Driven pulley for the base axis of a small robot.

- It bolts to the end of a hollow reducer's input shaft: Ø34 mm outside, Ø21 mm bore, six M3 threads on a 27.5 mm circle. The end face is the datum.
- The reducer's fixed housing begins 6 mm behind that face.
- A cable tube of Ø20.2 mm, which turns only with the arm, runs through the shaft and out past the pulley.
- The belt is round-toothed, 3 mm pitch, 9 mm wide, with its middle 5 mm in front of the face. The motor's pulley has 30 teeth and two flanges, and the reduction must be 1.5 to 1.
- The belt has to slide on from the front.
- Peak torque 1.2 N m, up to 3300 rpm, both ways.
- One per robot, 400 a year.

A ratio of 1.5 on 30 teeth means 45 teeth, with a tip diameter of 42.2 mm. The motor's pulley already guides the belt with two flanges, so this one has none and the belt slides straight on.

I turn it from 6061, which keeps the spinning mass low, then drill it and mill the round-bottomed grooves. The toothed face is 9.7 mm wide for the 9 mm belt.

A lip reaches 4.5 mm back over the shaft's Ø34 end and centres the pulley, so the screws only clamp. It stops 1.5 mm short of the housing. The six M3 pass a 6 mm web, and their heads sink into a Ø34.5 counterbore 3.7 mm deep. That still leaves about 2.6 mm of metal under the grooves. The Ø22 hole clears the cable tube by 0.9 mm all round.

The model, in FreeCAD:

```python
"""S pulley."""

import math
import FreeCAD as App
import Part
from FreeCAD import Vector

X, Y, Z = Vector(1, 0, 0), Vector(0, 1, 0), Vector(0, 0, 1)
ORIGIN = Vector(0, 0, 0)
CLEAR = 3.4
BORE, IN_D, IN_PCD = 21, 34, 27.5
PULLEY_HUB = 4.5
DRIVEN, WIDTH = 45, 9  # HTD 3M
PITCH = 3
PITCH_LINE = 0.381
GROOVE_W = 2
GROOVE_DEPTH = 1.28
PULLEY_WEB = 6


def pitch_r(teeth):
    return teeth * PITCH / (2 * math.pi)


def turned(profile):
    """A body of revolution from the corners (radius, height) of its half section."""
    points = [Vector(r, 0, z) for r, z in profile]
    return Part.Face(Part.makePolygon(points + points[:1])).revolve(ORIGIN, Z, 360)


def clearance_ring(z, pcd, count, clear, depth):
    hole = Part.makeCylinder(clear / 2, depth + 1, Vector(pcd / 2, 0, z - depth - 0.5))
    return [hole.rotated(ORIGIN, Z, k * 360 / count) for k in range(count)]


def grooves(teeth, z0, z1):
    """The round-bottomed grooves of an HTD 3M pulley, the first on +x."""
    r = GROOVE_W / 2
    bottom = pitch_r(teeth) - PITCH_LINE - GROOVE_DEPTH
    centre, end = bottom + r, bottom + 3
    a, b = Vector(centre, r, z0), Vector(centre, -r, z0)
    c, d = Vector(end, -r, z0), Vector(end, r, z0)
    profile = Part.Wire([
        Part.Arc(a, Vector(bottom, 0, z0), b).toShape(),
        Part.LineSegment(b, c).toShape(),
        Part.LineSegment(c, d).toShape(),
        Part.LineSegment(d, a).toShape(),
    ])
    groove = Part.Face(profile).extrude(Z * (z1 - z0))
    return [groove.rotated(ORIGIN, Z, k * 360 / teeth) for k in range(teeth)]


def pulley_section():
    """A driven pulley lies on the unit's input end at z = 0, and its hub centres it. The belt slides on from the open end."""
    face, tips = WIDTH + 0.7, round(2 * (pitch_r(DRIVEN) - PITCH_LINE), 2)
    hub, tip = (IN_D + 4.5) / 2, tips / 2
    seat, bore, recess = IN_D / 2, (BORE + 1) / 2, (IN_PCD + 7) / 2
    c = 0.3
    return [
        (seat + c, -PULLEY_HUB), (hub - c, -PULLEY_HUB), (hub, -PULLEY_HUB + c), (hub, 0),
        (tip - c, 0), (tip, c), (tip, face - c), (tip - c, face),
        (recess + c, face), (recess, face - c), (recess, PULLEY_WEB),
        (bore + c, PULLEY_WEB), (bore, PULLEY_WEB - c), (bore, c), (bore + c, 0),
        (seat, 0), (seat, -PULLEY_HUB + c),
    ]


pulley = turned(pulley_section())
pulley = pulley.cut(clearance_ring(PULLEY_WEB, IN_PCD, 6, CLEAR, PULLEY_WEB))
result = pulley.cut(grooves(DRIVEN, 0, WIDTH + 1))
Part.show(result)
```
